An actuator in the tail turns a pair of fins through a push rod, which is yours. The actuator's shaft and the fins' axis are parallel and 146 mm apart, both cranks have a 32 mm throw, and the fins must copy the actuator's angle one to one.

At the actuator end the rod runs on a 5 mm shoulder screw whose shoulder is 6 mm long. At the fin end it runs on a ground steel pin of 9.9 mm. The force is 73 N at rated torque and 146 N with the motor stalled, in push as well as pull. Movement is ±15°, slow, in sea water, and nobody will grease it. Four are made a year.

Equal cranks copy the angle only if the rod is as long as the shafts are apart, so the eyes are 146 mm between centres.

Acetal runs on wet steel without grease, so the rod is its own bearing: 5.1 mm at the screw, 10 mm at the pin. Both eyes are reamed in one set-up to keep the length true.

Push decides the thickness. A 16 × 5 mm bar of this length buckles at π² × 2,800 × 167 / 146² = 216 N, against 146 N at stall. At 4 mm it would buckle at 111 N. Five also leaves 1 mm of float on the 6 mm shoulder.

Across the larger eye 6 × 5 = 30 mm² remains, or 5 MPa. The part is a flat bar with round ends, milled from plate.

CAD program (CadQuery, mm):

```python
"""Link."""

import cadquery as cq

LIP_L = 16
CAP_SHOULDER = 36
BULKHEAD_T = 12
BAYS = {"bow": 77, "bay": 324, "nose": 166, "tail": 155, "bladder": 255, "link": 86, "stern": 36, "eye": 16}  # between the faces
TAIL_FRAME_S = LIP_L + CAP_SHOULDER
TAIL_BULKHEAD_S = TAIL_FRAME_S + BAYS["tail"] + BULKHEAD_T  # aft faces
SERVO_BULKHEAD_T = 15
FIN_FRAME_T = 24
SERVO_BULKHEAD_S = TAIL_BULKHEAD_S + BAYS["bladder"] + SERVO_BULKHEAD_T
FIN_FRAME_S = SERVO_BULKHEAD_S + BAYS["link"] + FIN_FRAME_T
FIN_S = FIN_FRAME_S - FIN_FRAME_T / 2  # the stocks
LINK_T, LINK_W, LINK_BORES = 5, 16, (5.1, 10)
CASE_TO = 33
SERVO_S = SERVO_BULKHEAD_S - SERVO_BULKHEAD_T - CASE_TO
LINK_L = FIN_S - SERVO_S


def make_link():
    return (
        cq.Workplane("XY")
        .moveTo(LINK_L / 2, 0)
        .slot2D(LINK_L + LINK_W, LINK_W)
        .moveTo(0, 0)
        .circle(LINK_BORES[0] / 2)
        .moveTo(LINK_L, 0)
        .circle(LINK_BORES[1] / 2)
        .extrude(LINK_T)
    )


result = make_link()
```
